A camera and a lamp look down through the belly of a pressure hull. Each needs a mount for a glass disc, 50 mm in diameter and 12 mm thick, that keeps out sea water at 25 bar. Both mounts are alike; the order is 24 a year.

Datum: a flat 82.5 mm seat milled in the hull, 4 mm below the skin at its middle. The hull curves away, so the flat exists only within 30 mm each side of the keel line. A 60 mm bore goes through, with 7 mm of wall at the keel line. Four M4 threads lie at ±21 mm along the hull and ±28 mm across.

The lens, 32 mm outside, ends 22 mm inside the seat. It must see 35° a side in water. The mount may stand 2 mm proud of the skin at the keel line.

Before a dive the hull can reach 0.3 bar above outside pressure; the glass must stay in. Fitting is from outside.

To see widely through a small glass, the lens must be close behind it. I therefore seat the glass at the inner end of the mount, 17.5 mm below the hull seat. The stem is 20 mm long and clears the lens by 2 mm.

The mount is turned from 6061 aluminium. The sea presses the glass onto a ledge 2.5 mm thick with a 44 mm opening: 4.9 kN, or about 12 MPa in shear. An O-ring round the glass seals it. A light flat-wire ring in a groove holds it against the 0.3 bar from inside.

The stem is 59.92 mm in diameter, with an O-ring 3.5 mm below the flange, in the middle of the 7 mm wall. A face seal would fail here, because the flat does not run all the way round. The 82 mm flange is 4 mm thick, level with the skin at the keel line, and takes four countersunk screws. The mouth is flared by 3 mm.

The mouth opens downward and has no vent, so at launch it traps 9.5 mm of air under the glass, which spoils the picture. A hole through the flange would still leave 5.5 mm of it. The hull must therefore be rolled past 90° in the water before each dive, to spill the air from both mounts.

The model, in CadQuery:

```python
"""Window port. Holds its glass at its inner end, close under the lens; the sea presses both onto their seats. Its origin is under the flange, on the seat in the hull; z points out of the hull, which is down in the vehicle, and x runs along it."""

import cadquery as cq

CLEAR = {3: 3.4, 4: 4.5, 5: 5.5, 8: 9, 16: 16.5}
SINK = {4: 9, 5: 11.2}  # heads of ISO 10642
GLAND_2 = dict(cord=2, depth=1.5, width=2.6)
SPIGOT_PLAY = 0.08
WINDOW_FLANGE = 82
WINDOW_FLANGE_H = 4
WINDOW_D = 60
WINDOW_STEM = 20
WINDOW_BORE = 44
WINDOW_FLARE = 3
WINDOW_SEAL_AT = 3.5
WINDOW_SCREWS = [(x, y) for x in (-21, 21) for y in (-28, 28)]
GLASS_D, GLASS_T, GLASS_LEDGE = 50, 12, 2.5 - WINDOW_STEM
CLIP_50 = dict(groove=51.6, width=1.1, t=0.8, back=3, lug=0)  # a light ring of flat wire, with no lugs in the light; it holds the glass against 0.3 bar from inside the hull


def piston_groove(d, z, gland):
    return (
        cq.Workplane("XY", origin=(0, 0, z - gland["width"] / 2))
        .circle(d / 2 + 1)
        .circle(d / 2 - gland["depth"])
        .extrude(gland["width"])
    )


def rod_groove(d, z, gland):
    return (
        cq.Workplane("XY", origin=(0, 0, z - gland["width"] / 2))
        .circle(d / 2 + gland["depth"])
        .extrude(gland["width"])
    )


body, seat, clip = (WINDOW_D - SPIGOT_PLAY) / 2, GLASS_D / 2 + 0.05, GLASS_LEDGE + GLASS_T
rim, bore = WINDOW_FLANGE / 2, WINDOW_BORE / 2

port = (
    cq.Workplane("XZ")
    .polyline([
        (body - 1, -WINDOW_STEM),
        (body, -WINDOW_STEM + 1),
        (body, 0),
        (rim - 0.3, 0),
        (rim, 0.3),
        (rim, WINDOW_FLANGE_H - 0.5),
        (rim - 0.5, WINDOW_FLANGE_H),
        (seat + WINDOW_FLARE, WINDOW_FLANGE_H),
        (seat, WINDOW_FLANGE_H - WINDOW_FLARE),
        (seat, GLASS_LEDGE),
        (bore, GLASS_LEDGE),
        (bore, -WINDOW_STEM + 0.5),
        (bore + 0.5, -WINDOW_STEM),
    ])
    .close()
    .revolve(360, (0, 0, 0), (0, 1, 0))
)

clip_groove = (
    cq.Workplane("XY", origin=(0, 0, clip))
    .circle(CLIP_50["groove"] / 2)
    .extrude(CLIP_50["width"])
)

port = (
    port
    .cut(piston_groove(WINDOW_D, -WINDOW_SEAL_AT, GLAND_2))
    .cut(rod_groove(GLASS_D, GLASS_LEDGE + GLASS_T / 2, GLAND_2))
    .cut(clip_groove)
)

# Clearance for countersunk screws whose heads end at the flange's face
result = (
    port
    .faces(">Z")
    .workplane(origin=(0, 0, WINDOW_FLANGE_H))
    .pushPoints(WINDOW_SCREWS)
    .cskHole(CLEAR[4], SINK[4], 90)
)
```
